Fingers must be kept away from the lift pinion on a robot's arm carriage, from the front and from the outer side; 300 guards are needed a year. The carriage plate is 12 mm thick; measured from its outer edge, its rear face and the rails' mid-height, it has M4 threads in that edge, 6 mm forward, at heights of 96 and 160, and below −3 the edge slopes inward by 21.5 mm down to −119. Sensor leads stand up to 61 mm forward, the arm's cover slides up and down with its outer wall 43.5 mm inboard and its rear edge 70 mm forward, and a cable duct begins at a height of 180; it is open underneath and on its inboard side, the underside of its roof is at 235.5, it reaches 182 mm forward, 59 mm past the cover's front, and from 118 mm forward its outer wall reaches down to 93. Two air tubes and a sensor lead run forward in it, about 20 mm inboard at a height of 208. The pinion is 54 mm across its teeth, which end 38.5 mm forward, and its axis lies 56.5 mm inboard at a height of 139.

The guard has to fill the gap between a fixed plate and a sliding cover without touching the cover. Its front face stands 66 mm forward: 4 mm behind the cover's rear edge, and clear of the sensor leads. Up to a height of 174 its inner edge tucks 1 mm behind the cover's outer wall, so there is no straight gap from the front; from the side the gap is 4 mm, too narrow for a finger.

It is 1.5 mm DC01, laser-cut, folded and powder coated. Two flanges fold back from the front face to form the outer side. The lower one slopes inward with the carriage plate, and the two meet in an open seam that needs no weld. The outer side is 290 mm high and stops 6 mm under the duct; the front face goes 58 mm higher.

A front face that stopped level with the outer side would leave a way over the top: from the outer side, fingers could pass ahead of it and up into the open duct, and from the front they could enter the duct's open inboard side, ahead of the cover. Both ways lead back to the pinion, whose teeth begin only 27.5 mm behind that face and 8 mm below the outer side's top edge. So the front face is carried up inside the duct to a height of 232, from 2.5 to 39.5 mm inboard of the plate's outer edge; that leaves 5.7 mm to the cover's rear edge (4 mm sideways and 4 mm forward), 2.5 mm to the duct's wall and 3.5 mm to its roof, all too narrow for a finger. The tubes and the lead pass through a 25 mm hole in the face, 20 mm inboard at a height of 208, filled by a split rubber plug that grips them. The guard goes on before the duct, which is then lowered over it.

Ten slanted vent slots are only 2.5 mm wide, too narrow for a finger. Two M4 screws through the upper flange hold the guard to the plate's edge.

The model, in build123d:

```python
"""Runner guard.

x runs outward and is 173.5 at the carriage plate's outer edge; y = 0 is the plate's rear face, with forward toward -y; z = 0 is the rails' mid-height.
"""

import math
from itertools import product as combinations
from build123d import *

X, Y, Z = Vector(1, 0, 0), Vector(0, 1, 0), Vector(0, 0, 1)
CUT = Mode.SUBTRACT


def about(middle, half):
    return middle - half, middle + half


CLEAR = {3: 3.4, 4: 4.5, 5: 5.5, 6: 6.6, 8: 9, 10: 11, 12: 14}
SKIN = 1.5
MOUNT_T = 12  # thickness of the carriage plate
PLATE_EDGE = 173.5
GUARD_KNEE, GUARD_FOOT, GUARD_TOP, GUARD_FRONT, GUARD_SCREWS = -5, (156, -116), 174, -66, (96, 160)
TONGUE_X, TONGUE_TOP = (134, 171), 232  # the front face goes on up inside the duct
TUBE_HOLE, TUBE_HOLE_D = (153.5, 208), 25
COVER_X = (77, 130)
DUCT_X = (139, PLATE_EDGE + SKIN)


def grid(*axes):
    """Every point with these x, y and z; each is a number or several."""
    return list(combinations(*[a if isinstance(a, (tuple, list)) else [a] for a in axes]))


def across(axis, at):
    """The sketch plane across an axis: (y, z) for x, (x, z) for y, (x, y) for z."""
    return {"x": Plane.YZ.offset(at), "y": Plane.XZ.offset(-at), "z": Plane.XY.offset(at)}[axis]


def profile(outline):
    with BuildSketch(mode=Mode.PRIVATE) as sketch:
        Polygon(*[corner[:2] for corner in outline], align=None)
        for u, v, radius in (c for c in outline if len(c) > 2 and c[2]):
            fillet(sketch.vertices().sort_by_distance((u, v, 0))[0], radius)
    return sketch.face()


def prism(axis, span, *outlines, mode=Mode.ADD):
    """Extrudes outlines along an axis."""
    faces = [across(axis, min(span)) * (o if isinstance(o, Face) else profile(o)) for o in outlines]
    extrude(faces, amount=abs(span[1] - span[0]), dir={"x": X, "y": Y, "z": Z}[axis], mode=mode)


def slot(a, b, width):
    with BuildSketch(mode=Mode.PRIVATE) as sketch:
        with Locations(((a[0] + b[0]) / 2, (a[1] + b[1]) / 2)):
            SlotCenterToCenter(math.dist(a, b), width, rotation=math.degrees(math.atan2(b[1] - a[1], b[0] - a[0])))
    return sketch.face()


def chevrons(tips, back, half):
    """Pairs of vent slots that run back from each tip and spread to each side."""
    side = Vector(-back[1], back[0]).normalized()
    return [slot(tuple(Vector(tip) + side * 2.5 * s)[:2], tuple(Vector(tip) + Vector(back) + side * half * s)[:2], 2.5) for tip in tips for s in (1, -1)]


def boss(points, along, d, length, mode=Mode.ADD):
    with Locations(*[Plane(p, z_dir=along) for p in (points if isinstance(points, list) else [points])]):
        Cylinder(d / 2, length, align=(Align.CENTER, Align.CENTER, Align.MIN), mode=mode)


def drill(points, along, d, depth):
    boss(points, along, d, depth, CUT)


def folded(thickness, metal, panels, radius=None, beside=()):
    """Sheet metal from panels, each a list of corners in space. The metal lies on that side of the first panel.
    A panel is bent from the first earlier one that shares an edge; other shared edges, and those with panels beside, are seams."""
    radius = radius or thickness
    loops = [[Vector(p) for p in panel] for panel in [*panels, *beside]]
    edges = lambda loop: list(zip(loop, loop[1:] + loop[:1]))
    normal = lambda loop: sum((a.cross(b) for a, b in edges(loop)), Vector()).normalized()
    if normal(loops[0]).dot(metal) > 0:
        loops[0].reverse()
    meetings = []
    for j, loop in enumerate(loops):
        shared = [(i, a, b) for i in range(j) for a, b in edges(loops[i]) if (a, b) in edges(loop) or (b, a) in edges(loop)]
        if shared and shared[0][1:] in edges(loop):
            loop.reverse()
        meetings += [(i, j, a, b, k == 0 and j < len(panels)) for k, (i, a, b) in enumerate(shared) if i < len(panels)]
    faces, bends = [Face(Wire.make_polygon(loop)) for loop in loops], []
    for i, j, a, b, bent in meetings:
        along, n, m = (b - a).normalized(), normal(loops[i]), normal(loops[j])
        angle, outside = n.get_angle(m), n.cross(m).dot(along) > 0
        reach = (radius * bent + thickness * outside) * math.tan(math.radians(angle / 2)) + (0.2 if not bent and j < len(panels) else 0)
        for k, inward in ((i, n.cross(along)), (j, along.cross(m))):
            p, q = a - along * (reach + thickness), b + along * (reach + thickness)
            faces[k] = (faces[k] - Face(Wire.make_polygon([p - inward, q - inward, q + inward * reach, p + inward * reach]))).faces().sort_by(SortBy.AREA)[-1]
        if bent:
            bends.append((i, j, a, b, along, n, m, angle, outside, reach))
    solids = [Solid.extrude(face, normal(loop) * -thickness) for face, loop in zip(faces, loops[:len(panels)])]
    for i, j, a, b, along, n, m, angle, outside, reach in bends:
        runs = [[(Vector(v) - a).dot(along) for v in faces[k].vertices() if abs((Vector(v) - a).dot(inward) - reach) < 1e-4]
                for k, inward in ((i, n.cross(along)), (j, along.cross(m)))]
        start, end = max(0, *map(min, runs)), min((b - a).length, *map(max, runs))
        corner = lambda point: thickness * any(point in bend[2:4] for bend in bends if bend[1] != j)  # relief where two bends meet
        p, q = (a + n.cross(along) * reach + along * s for s in (start + corner(a), end - corner(b)))
        section = Face(Wire.make_polygon([p, q, q - n * thickness, p - n * thickness]))
        solids.append(Solid.revolve(section, angle, Axis(p - n * (radius + thickness), along) if outside else Axis(p + n * radius, -along)))
    add(solids)


def panel(axis, at, outline):
    """An outline's corners in space."""
    return [tuple(across(axis, at).from_local_coords(corner[:2])) for corner in outline]


def strip(axis, span, line):
    """Panels of one width that follow a line."""
    return [panel(axis, span[0], [a, b]) + panel(axis, span[1], [b, a]) for a, b in zip(line, line[1:])]


outer, inner = DUCT_X[1], COVER_X[1] - 1
edge = [(outer, GUARD_TOP), (outer, GUARD_KNEE), GUARD_FOOT]
tongue = [(TONGUE_X[0], GUARD_TOP), (TONGUE_X[0], TONGUE_TOP), (TONGUE_X[1], TONGUE_TOP), (TONGUE_X[1], GUARD_TOP)]
with BuildPart() as guard:
    folded(SKIN, Y, [panel("y", GUARD_FRONT, [*edge, (inner, GUARD_FOOT[1]), (inner, GUARD_TOP), *tongue]), *strip("y", (GUARD_FRONT, 0), edge)])
    prism("y", about(GUARD_FRONT, SKIN), *chevrons(grid(149, [139 - 38 * k for k in range(5)]), (0, -21), 13), mode=CUT)
    drill(grid(outer, -MOUNT_T / 2, GUARD_SCREWS), -X, CLEAR[4], SKIN)
    drill((TUBE_HOLE[0], GUARD_FRONT, TUBE_HOLE[1]), Y, TUBE_HOLE_D, SKIN)  # for a split rubber plug round the tubes and the lead

result = guard.part
```
